Two shafts drive the same first wheel of a reducer: the motor's, 8 mm in diameter, and a hand-drive spindle of 6 mm. One pinion should suit both, so we need 2,000 a year.

Each shaft ends in a 4 mm socket, 10 deep, cross-drilled 1.5 at 2.3 mm from its end face. From that end face the wheel lies 3 to 9.5 mm ahead. It has 42 teeth, module 0.6, 20°, shift -0.3, and runs at 16.2 mm centres. On assembly a mounting plate with a 9 mm bore has to slide over the pinion.

Torque reaches 0.38 N m from the motor and 0.55 N m by hand, in both directions. The motor turns at 3,540 rpm, and the gears are greased for life. The pinion mustn't rock or creep out of its socket.

At 16.2 mm centres and module 0.6 the pair has 54 teeth, which leaves 12 for the pinion. I shift it +0.3 to match the wheel and strengthen the small teeth. Its root circle is 6.1 mm, so it could never be bored to fit over an 8 mm shaft. Instead it plugs in.

The shank is 3.98 in diameter and 9 long. Retaining compound fills the 0.02 play, so that it can't rock, and a 1.5 mm spring pin goes through at 2.3 mm. The pin's double shear strength of 1.58 kN gives 790 N x 4 mm = 3.2 N m, well above 0.55.

The teeth are 7.5 long and overlap the wheel by 0.5 at each end. A 6 mm neck joins them to the shank and seats on the shaft's end face. The tips measure 8.76, which passes the 9 mm bore. It is turned and hobbed from 16MnCr5 and case-hardened.

The part in build123d (millimetres):

```python
"""Drive pinion. Bonded and pinned in the motor's shaft, and in the hand spindle; z = 0 is its shoulder."""

import math
from collections import namedtuple
from build123d import *

FLANGE, SPIGOT = 7, 3  # of the housing's front plate; the stations below count from its outer face
PLATE = FLANGE + SPIGOT
LEAD = 0.3  # lead-in of bores and shaft ends
Gear = namedtuple("Gear", "module teeth shift backlash")
DRIVE_PINION = Gear(0.6, 12, 0.3, 0.04)
PRESSURE_ANGLE = 20
SLIP = 0.02  # play of the keyed, piloted and pinned seats


def tip_d(gear):
    return gear.module * (gear.teeth + 2 + 2 * gear.shift)


def polar(p, distance, angle):
    return p[0] + distance * math.cos(math.radians(angle)), p[1] + distance * math.sin(math.radians(angle))


CASE_FLOOR = 10
ROOM_DEPTH = 30
GEARS_FROM = PLATE + CASE_FLOOR
CARRIER_FRONT = GEARS_FROM + ROOM_DEPTH
OUTPUT_WHEEL_AT, OUTPUT_WHEEL_W = GEARS_FROM + 1, 11
SECOND_WHEEL_AT, SECOND_WHEEL_W = OUTPUT_WHEEL_AT + OUTPUT_WHEEL_W + 1.5, 8
FIRST_WHEEL_AT, FIRST_WHEEL_W = SECOND_WHEEL_AT + SECOND_WHEEL_W + 1, 6.5
OVERLAP = 0.5  # by which the pinion stands out past each end of its wheel
PINION_AT, PINION_W = FIRST_WHEEL_AT - OVERLAP, FIRST_WHEEL_W + 2 * OVERLAP
PINION_SHOULDER = CARRIER_FRONT + 2
PINION_NECK_D = 6
PINION_SOCKET_D = 4
PINION_SHANK_L = 9
CROSS_PIN_D = 1.5
CROSS_PIN_AT = 2.3
BASE = (Align.CENTER, Align.CENTER, Align.MIN)


def step(d, start, end):
    """One diameter of a turned piece."""
    with Locations((0, 0, start)):
        Cylinder(d / 2, end - start, align=BASE)


def rims(part, *places):
    """The circular edges of a turned piece at these (diameter, level)."""
    circles = part.edges().filter_by(GeomType.CIRCLE)
    return [e for e in circles for d, z in places if abs(e.radius - d / 2) < 1e-4 and abs(e.arc_center.Z - z) < 1e-4]


def toothed(gear):
    """The outline of an involute gear, with a tooth on +x."""
    alpha = math.radians(PRESSURE_ANGLE)
    pitch_r, tip_r = gear.module * gear.teeth / 2, tip_d(gear) / 2
    base_r, root_r = pitch_r * math.cos(alpha), tip_r - 2.25 * gear.module
    thickness = gear.module * (math.pi / 2 + 2 * gear.shift * math.tan(alpha)) - gear.backlash

    def half(r):  # half the angle that a tooth takes at this radius
        angle = math.acos(min(base_r / r, 1))
        return math.degrees(thickness / (2 * pitch_r) + math.tan(alpha) - alpha - math.tan(angle) + angle)

    root_fillet = 0.3 * gear.module
    start_r = max(base_r, root_r + root_fillet)
    radii = [start_r + (tip_r - start_r) * (k / 4) ** 1.5 for k in range(5)]
    flank = [(root_r, half(root_r) + math.degrees(0.8 * root_fillet / root_r)), (root_r + 0.35 * root_fillet, half(root_r + root_fillet) + math.degrees(0.3 * root_fillet / root_r))]
    flank += [(r, half(r)) for r in radii]
    pitch, edges = 360 / gear.teeth, []
    for middle in (k * pitch for k in range(gear.teeth)):
        rising = [polar((0, 0), r, middle - a) for r, a in flank]
        falling = [polar((0, 0), r, middle + a) for r, a in reversed(flank)]
        edges += [Edge.make_spline([Vector(p) for p in rising]),
                  Edge.make_three_point_arc(rising[-1], polar((0, 0), tip_r, middle), falling[0]),
                  Edge.make_spline([Vector(p) for p in falling]),
                  Edge.make_three_point_arc(falling[-1], polar((0, 0), root_r, middle + pitch / 2), polar((0, 0), root_r, middle + pitch - flank[0][1]))]
    return Face(Wire(edges))


def cross_hole(z):
    with Locations(Location((0, 0, z), (0, 90, 0))):
        Hole(CROSS_PIN_D / 2)


teeth_from = PINION_AT - PINION_SHOULDER
with BuildPart() as pinion:
    step(PINION_SOCKET_D - SLIP, 0, PINION_SHANK_L)
    chamfer(rims(pinion, (PINION_SOCKET_D - SLIP, PINION_SHANK_L)), LEAD)
    step(PINION_NECK_D, teeth_from + PINION_W, 0)
    cross_hole(CROSS_PIN_AT)
    extrude(Plane.XY.offset(teeth_from) * toothed(DRIVE_PINION), amount=PINION_W)

result = pinion.part
```
